An air filter regulator hangs above the slotted table of a classroom station, and needs something to stand on. 100 a year.

Datum: the regulator's vertical axis at table level, y toward its back.

- The regulator's bracket has a flat rear face at y = 30, with two M4 screws at x = ±14, 112 mm up.
- The drain under the regulator's bowl ends 20 mm above the table; the space below it must stay usable for draining.
- Table grooves run along x at 25 mm pitch and take M5 nuts. Dealers place the unit anywhere across them.
- The unit weighs about 0.5 kg. Students turn its knob and may push it with 30 N, 155 mm up.
- Condensate drips on it.

Condensate decides the material: 304 sheet needs no coating. One bend makes an angle, with an upright behind the regulator and a foot forward under the bowl, so the weight stands over the foot.

The sheet is 3 mm thick and 44 mm wide. A 30 N push at 155 mm bends it near the fold by 30 × 152 = 4.6 N m. Where the foot's slots leave 27.5 mm of width, that is 4,560 / 41 = 111 MPa, about half of yield.

The foot has three slots across the grooves, each with 25 mm between its end centres. That equals the groove pitch, so a groove always passes under them wherever the stand is put. The foot and its screw heads stay well below the drain.

The upright has two 4.5 mm holes for the bracket and runs on to 155 mm, with rounded top corners and a 28 × 4 mm slot near the top.

The model, in build123d:

```python
"""Regulator stand. About the regulator's axis."""

from build123d import *

CLEAR = {2: 2.4, 3: 3.4, 4: 4.5, 5: 5.5, 8: 9, 10: 11}
AIR_AT = (-108, 48, 110)
STAND_W, STAND_T, STAND_H, STAND_BACK, STAND_FOOT, STAND_BOLTS = 44, 3, 155, 30, 48, (32, 25)
STAND_CORNER, STAND_SLOT, STAND_SLOT_Z = 8, (28, 4), 149
HANGER_SCREWS = (28, 2)
BELOW = (Align.CENTER, Align.CENTER, Align.MAX)
CUT = Mode.SUBTRACT
WAYS = {"+x": (1, 0, 0), "-x": (-1, 0, 0), "+y": (0, 1, 0), "-y": (0, -1, 0), "+z": (0, 0, 1), "-z": (0, 0, -1)}


def facing(way, x=0, y=0, z=0):
    """A place whose z points that way."""
    return Plane((x, y, z), x_dir=(0, 0, 1) if "z" not in way else (1, 0, 0), z_dir=WAYS[way]).location


def pair(a):
    return (-a / 2, a / 2)


def drilled(d, depth):
    Cylinder(d / 2, depth, align=BELOW, mode=CUT)


def folded(points, t):
    """The section of a bent sheet, from the corners of its middle line; each bend has an inside radius of one thickness."""
    with BuildSketch() as section:
        with BuildLine() as middle:
            FilletPolyline(*points, radius=1.5 * t)
        trace(middle.line, line_width=t)
    return section.sketch


t, back = STAND_T, STAND_BACK + STAND_T / 2
with BuildPart() as stand:
    extrude(Plane.YZ * folded([(STAND_BACK + t - STAND_FOOT - 2, t / 2), (back, t / 2), (back, STAND_H)], t), amount=STAND_W / 2, both=True)
    fillet(stand.edges().filter_by(Axis.Y).group_by(Axis.Z)[-1], STAND_CORNER)
    with BuildSketch(Plane.XZ.offset(-STAND_BACK)):
        with Locations((0, STAND_SLOT_Z)):
            SlotOverall(*STAND_SLOT)
    extrude(amount=-t, mode=CUT)
    with BuildSketch():
        with Locations(*[(x, 2) for x in pair(STAND_BOLTS[0])], (0, 2)):
            SlotCenterToCenter(STAND_BOLTS[1], CLEAR[5], rotation=90)
    extrude(amount=t, mode=CUT)
    with Locations(*[facing("+y", x, STAND_BACK + t, AIR_AT[2] + HANGER_SCREWS[1]) for x in pair(HANGER_SCREWS[0])]):
        drilled(CLEAR[4], t)

result = stand.part
```
